The operator of a robot station needs a place to hang the teach pendant and its cable.
- It goes on the face of a painted steel post, 60 mm square with 3 mm walls, at two heights.
- It takes a grip or cable loop up to 24 mm thick, which may not slip off outward when someone brushes past.
- People will lean on it: allow 100 N downward at its outer end.
- Hands and sleeves pass close by, so there may be no sharp edges, and it may not stick out beyond the post's width.
- It stays on the post for life and gets the post's coating.
- 800 a year.

A strip of 2 mm S235, 40 mm wide, bent twice into a Z does the job without tooling. The lower leg lies on the post and gives 19.5 mm of flat height for welding. The shelf stands out, and the outer leg turns up as a lip.

Between post and lip there is 27 mm, room for the 24 mm grip. The lip rises 21.5 mm above the shelf, so a loop must be lifted off on purpose. The 40 mm width stays inside the post's 60 mm.

The bend at the post is the weakest section. There 100 N at 27 mm gives 2,700 N·mm on 40 × 2² / 6 = 26.7 mm³, or about 100 MPa, under half the yield strength of S235. The bent piece is tumbled to take off its edges and is powder coated after welding. Tumbling takes only a few tenths of a millimetre off, so square upper corners on the lip would still scratch a hand or catch a sleeve. Both are cut to a 5 mm radius in the flat blank.

CAD program (CadQuery, mm):

```python
"""Pendant hook, drawn on its side: the post's face is at x = 0, y points up the post, and z runs across the hook's width."""

import cadquery as cq

HOOK = (40, 28, 45)
HOOK_SHEET = 2
LIP_CORNER = 5  # radius of the lip's two upper corners, cut in the flat blank

half = HOOK_SHEET / 2
bend = HOOK_SHEET  # inside radius
middle = bend + half  # bend radius of the sheet's middle line
end = HOOK[2] / 2

result = (
    cq.Workplane("XY")
    .moveTo(0, -end)
    .lineTo(0, -middle)
    .tangentArcPoint((bend + HOOK_SHEET, half), relative=False)
    .lineTo(HOOK[1] - middle, half)
    .tangentArcPoint((HOOK[1] - half, middle), relative=False)
    .lineTo(HOOK[1] - half, end)
    .lineTo(HOOK[1] + half, end)
    .lineTo(HOOK[1] + half, middle)
    .tangentArcPoint((HOOK[1] - middle, -half), relative=False)
    .lineTo(bend + HOOK_SHEET, -half)
    .tangentArcPoint((HOOK_SHEET, -middle), relative=False)
    .lineTo(HOOK_SHEET, -end)
    .close()
    .extrude(HOOK[0])
    .faces(">Y")
    .edges("|X")
    .fillet(LIP_CORNER)
)
```
